Keeping a palletizing arm's wrist level is this rod's job. It runs parallel to the forearm, whose pivots are 280 mm apart, and any difference in length tilts the tool. Distances are from the arm's middle plane. At the elbow end a fixed 8 mm pin carries a 608 bearing (22 mm outside), which lies 11 to 18 mm out. A cap closes it, with its seat 19 mm out and four M2.5 screws on a 27.5 mm circle. At the wrist end a sleeve is pressed into the rod. The sleeve's 14 mm seat runs from 7 to 14 mm out, against a 30 mm shoulder at 7, and the wrist's fork leaves room up to 15. The load's weight puts about 80 N on the rod; allow 300 N, push or pull, for hard braking. 200 a year, used indoors.

Push decides the section, since a thin rod buckles before it yields. I choose 14 x 7 mm with a groove 6 mm wide and 1 mm deep in each face. Across its thin side that buckles at about 2.5 kN over 280 mm, eight times the allowance, so 6061 is enough.

The 7 mm thickness also fits the sleeve's seat, and the plain eye there matches its 30 mm shoulder. The sleeve goes in from the inner face. A sharp edge there would ride on the radius that turning leaves in the sleeve's corner, commonly 0.4 mm, and keep the shoulder from seating, so the seat has a 0.5 mm chamfer on that side; 0.3 mm is enough on the outer one. The bearing's eye is 12 mm thick, from 7 to 19 mm out, to reach the cap's seat. Its bore is 8 mm deep and ends on a shoulder, and the 38 mm outside leaves 4 mm of metal beyond the cap's threads.

The length between the eyes levels the tool, so both are bored in the same set-up. The rod is milled from flat bar in two set-ups, and one face stays flat.

CAD program (OpenSCAD, mm):

```openscad
// Front rod. The origin lies on the bearing's axis, in the rod's inner face, 7 mm out from the arm's middle plane; x runs to the wrist end, z outward.

$fn = 96;
eps = 0.01;

FORE_L = 280;
LEAD = 0.5;                         // lead-in chamfer
RING_PRESS = 0.01;
TAP_D = 2.5;
PITCH = 0.45;
CORE = 2.05;
B608 = [8, 22, 7, 12.5];
SLEEVE_SEAT_D = 14;
GROOVE_W = 6;
GROOVE_DEPTH = 1;
ROD_W = 14;
ROD_T = 7;
EYE_D = 38;
EYE_T = 12;
PLAIN_EYE_D = 30;
CAP_HOLES_D = 27.5;
CAP_SPIGOT = 1;
CORNER_R = 7;

length = FORE_L;
end = length - (EYE_D - 10);

// M7: the outer ring is pressed in lightly.
function seat_for(bearing) = bearing[1] - RING_PRESS;

// A hole down from z = 0, with an optional lead-in chamfer.
module hole(d, depth, lead = 0) {
    translate([0, 0, -depth])
        cylinder(d = d, h = depth + eps);
    if (lead > 0)
        translate([0, 0, -lead - eps])
            cylinder(r1 = d / 2 - eps, r2 = d / 2 + lead + eps, h = lead + 2 * eps);
}

// A thread at its major diameter; a blind one is drilled three pitches deeper.
module tapped(depth) {
    hole(TAP_D, depth);
    hole(CORE, depth + 3 * PITCH);
}

// The rounded inside corners between the rod and an eye at the origin.
module corners(eye_d) {
    y = ROD_W / 2 + CORNER_R;
    x = sqrt(pow(eye_d / 2 + CORNER_R, 2) - y * y);
    difference() {
        polygon([[0, 0], [x, -y], [x, y]]);
        for (side = [-1, 1])
            translate([x, side * y])
                circle(CORNER_R);
    }
}

module plan() {
    translate([0, -ROD_W / 2])
        square([length, ROD_W]);
    corners(EYE_D);
    translate([length, 0]) {
        circle(d = PLAIN_EYE_D);
        mirror([1, 0])
            corners(PLAIN_EYE_D);
    }
}

module groove() {
    linear_extrude(GROOVE_DEPTH + eps)
        hull()
            for (x = [EYE_D - 10 + GROOVE_W / 2, end - GROOVE_W / 2])
                translate([x, 0])
                    circle(d = GROOVE_W);
}

difference() {
    union() {
        linear_extrude(ROD_T)
            plan();
        cylinder(d = EYE_D, h = EYE_T);
    }

    for (z = [-eps, ROD_T - GROOVE_DEPTH])
        translate([0, 0, z])
            groove();

    translate([0, 0, EYE_T]) {
        hole(seat_for(B608), B608[2] + CAP_SPIGOT, LEAD);
        hole(B608[1] - 4, EYE_T + eps);
        for (k = [0 : 3])
            rotate([0, 0, 20 + 90 * k])
                translate([CAP_HOLES_D / 2, 0, 0])
                    tapped(6.5);
    }

    translate([length, 0, ROD_T])
        hole(SLEEVE_SEAT_D, ROD_T + eps, 0.3);
    // the sleeve goes in from the inner face; this clears the radius in its corner
    translate([length, 0, -eps])
        cylinder(r1 = SLEEVE_SEAT_D / 2 + LEAD + eps, r2 = SLEEVE_SEAT_D / 2 - eps, h = LEAD + 2 * eps);
}
```
